Under the 15.5 kg battery of an outdoor robot, this part takes up rattle and protects the case from the metal floor. The battery's flat underside measures 250 x 230 mm, and a clamp over the top pulls it down until 4 mm remains between battery and floor; the clamp's legs stand close beside the case, so nothing may stick out past it. Jolts reach 3 g, the temperature runs from -20 to 60 °C, some damp is possible, and 100 are needed a year.

The part must stay springy in a fixed 4 mm gap, so I start from 6 mm closed-cell EPDM foam, squeezed by a third. It keeps pressing when the clamp settles, and it doesn't soak up water.

A full sheet would need a strong clamp to squeeze it. I cut it as a frame, 240 x 220 mm outside and 160 x 140 inside, which leaves 30,400 mm² of the 52,800. The clamp then needs about 42% less force. The 40 mm wide border supports the case near its walls, where it is stiff. At 3 g the battery adds 456 N / 30,400 mm² = 0.015 MPa.

The outline stays 5 mm inside the case all round, so the foam can bulge without reaching the clamp's legs. The laser cuts it from sheet without a tool, and 10 mm corners keep it from tearing.

CAD program (build123d, mm):

```python
"""Battery mat."""

from math import acos, sin, tan
from build123d import *

BATTERY = (250, 230, 165)
MAT_T = 6


def outline(*points):
    """A closed face through (x, y), or (x, y, radius) for a rounded corner."""
    corners = []
    for before, point, after in zip(points[-1:] + points[:-1], points, points[1:] + points[:1]):
        p = Vector(*point[:2])
        if len(point) > 2 and point[2]:
            a, b = (Vector(*before[:2]) - p).normalized(), (Vector(*after[:2]) - p).normalized()
            half = acos(a.dot(b)) / 2
            reach = point[2] / tan(half)
            corners.append((p + a * reach, p + (a + b).normalized() * (point[2] / sin(half) - point[2]), p + b * reach))
        else:
            corners.append((p,))
    edges = [Edge.make_three_point_arc(*c) for c in corners if len(c) == 3]
    edges += [Edge.make_line(a[-1], b[0]) for a, b in zip(corners, corners[1:] + corners[:1]) if (a[-1] - b[0]).length > 1e-6]
    face = Face(Wire(edges))
    return face if face.normal_at().Z > 0 else -face


def box_corners(w, h, x=0, y=0):
    return [(x + w / 2, y - h / 2), (x + w / 2, y + h / 2), (x - w / 2, y + h / 2), (x - w / 2, y - h / 2)]


def rounded(w, h, r, x=0, y=0):
    return outline(*[(*p, r) for p in box_corners(w, h, x, y)])


with BuildPart() as mat:
    extrude(rounded(BATTERY[0] - 10, BATTERY[1] - 10, 10) - rounded(BATTERY[0] - 90, BATTERY[1] - 90, 10), MAT_T)

result = mat.part
```
